- One of two supports that hold a 35 mm top hat rail on edge above a deck in a robot's base, so that its fuses and breaker face a service hatch.
- Datum: deck surface and the plane of the rail's back.
- Rail: centre line 57 mm above the deck, fixed by an M4 screw driven from the hatch side. Nobody can reach behind it with a spanner.
- Deck: M4 thread 17 mm behind the rail's back, driven from above.
- A converter begins 55 mm behind the rail's back; another deck lies 120 mm above.
- Load: up to 35 N pushed backward at the rail when someone works the breaker, plus about 0.25 kg.
- Dry indoor air.
- 240 a year.

A folded angle does this job with one bend and no tooling. It is 2 mm mild steel, 24 mm wide, laser-cut, tumbled and zinc plated.

The upright is 69 mm high, 12 mm above the rail's screw. The foot runs 26 mm back, well short of the converter, with a 4.5 mm hole for the deck screw at 17 mm.

Since no spanner gets behind the rail, the upright has a 5.4 mm hole for a pressed-in M4 clinch nut. The rail can then be fitted and removed from the hatch side alone.

The push on the breaker decides the thickness. At the bend, 35 N x 55 mm is 1.9 N·m on a section modulus of 24 x 2²/6 = 16 mm³, so 120 MPa, about half the steel's yield. The push also lifts the bend off the deck, so the foot carries the moment on to its screw, and is weakest across that hole: 35 N x 56 mm on (24 - 4.5) x 2²/6 = 13 mm³ is 151 MPa, just under two thirds of the yield of 235 MPa. At 1.5 mm it would be 268 MPa there, and the foot would bend for good.

CAD program (CadQuery, mm):

```python
"""Rail bracket."""

import cadquery as cq

CLEAR = {3: 3.4, 4: 4.5, 5: 5.5, 6: 6.6, 8: 9}  # clearance holes
THIN = 2
BASE_Z = 115
BASE_T = 8
BASE_TOP = BASE_Z + BASE_T
CLINCH_D = 5.4
ANGLE_W = 24
PILLAR_L = 120
DECK_Z = (BASE_TOP + PILLAR_L, BASE_TOP + 2 * PILLAR_L + THIN)
MIDDLE_TOP = DECK_Z[0] + THIN
DIN_Z = 302
RAIL_FOOT, RAIL_BOLT = 26, 17

rail_top = DIN_Z - MIDDLE_TOP + 12
bend = 2 * THIN  # outer radius of the fold

blank = (
    cq.Workplane("XZ")
    .moveTo(-RAIL_FOOT, 0)
    .lineTo(-bend, 0)
    .tangentArcPoint((0, bend), relative=False)
    .lineTo(0, rail_top)
    .lineTo(-THIN, rail_top)
    .lineTo(-THIN, bend)
    .tangentArcPoint((-bend, THIN), relative=False)
    .lineTo(-RAIL_FOOT, THIN)
    .close()
    .extrude(ANGLE_W / 2, both=True)
)

result = (
    blank
    .copyWorkplane(cq.Workplane("XY", origin=(-RAIL_BOLT, 0, THIN)))
    .hole(CLEAR[4])
    .copyWorkplane(cq.Workplane("YZ", origin=(0, 0, DIN_Z - MIDDLE_TOP)))
    .hole(CLINCH_D)
)
```
